Between a motor's ring of magnets and its shaft there is a gap to fill, and this piece must carry 1.3 N m across it at 3,430 rpm. From the face of the shaft's 31 mm collar, the shaft is 28 across with a 2 mm wide key standing 0.8 proud, centred at 8; the magnet ring, 33 bore, 41.8 outside and 14 long, must lie from 2 to 16, and a bearing begins at 17.5. The motor may reach 70 °C, and 1,200 are made a year.

The hub has to place the magnets along the shaft and keep them on its axis. The torque is small, so 6061 serves: about 11 g, where steel would weigh 32 g.

It is turned from tube, 16 long. A 36 mm collar, 2 thick, butts on the shaft's collar and stops the magnet ring in its place. The bore is 28.04 and the seat 32.96, each with 0.04 of play for adhesive. At 1.3 N m the bond on the bore carries only 1.3/(0.014 × 0.0014 m²), about 0.07 MPa.

A broached keyway, 2 wide and 1 deep, clears the key's top by 0.2 and leaves 1.5 of wall under the magnets. The key keeps the hub in step with the shaft if that bond ages. A 0.5 chamfer at the rear leads the ring on.

CAD program (FreeCAD, mm):

```python
"""Rotor hub."""

import FreeCAD as App
import Part
from FreeCAD import Vector

EDGE, LEAD = 0.3, 0.5  # broken edge, lead-in chamfer
BOND = 0.04
RING_AT = 10
RING_L = 20.5
BRIM_T = 2.5
HOUSING_AT = RING_AT + RING_L + BRIM_T
STATOR_STEP = 6
STACK_L = 12
MAGNET_BORE = 33
MAGNET_L = 14
STATOR_AT = HOUSING_AT + STATOR_STEP
MAGNET_AT = STATOR_AT - (MAGNET_L - STACK_L) / 2
LAND_D = 28
HUB_L = 16
HUB_COLLAR_D = 36
KEY_W = 2
KEYWAY_DEPTH = 1
HUB_AT = MAGNET_AT + MAGNET_L - HUB_L


def corners(profile):
    """A turned profile's corners (diameter, z) or (diameter, z, chamfer) as points (radius, 0, z)."""
    points = [Vector(c[0] / 2, 0, c[1]) for c in profile]
    out = []
    for k, (corner, point) in enumerate(zip(profile, points)):
        sides = (points[k - 1], points[(k + 1) % len(points)])
        out += [point + (side - point).normalize() * corner[2] for side in sides] if len(corner) > 2 else [point]
    return out


def half_section(profile):
    points = corners(profile)
    return Part.Face(Part.makePolygon(points + points[:1]))


def keyway(bore):
    return Part.makeBox(bore / 2 + KEYWAY_DEPTH, KEY_W, HUB_L, Vector(0, -KEY_W / 2, 0))


def rotor_hub_profile():
    bore, seat, shoulder = LAND_D + BOND, MAGNET_BORE - BOND, MAGNET_AT - HUB_AT
    return [(bore, 0, EDGE), (HUB_COLLAR_D, 0, EDGE), (HUB_COLLAR_D, shoulder), (seat, shoulder), (seat, HUB_L, LEAD), (bore, HUB_L, EDGE)]


hub = half_section(rotor_hub_profile()).revolve(Vector(0, 0, 0), Vector(0, 0, 1), 360)
hub = hub.cut(keyway(LAND_D))

result = hub
Part.show(result)
```
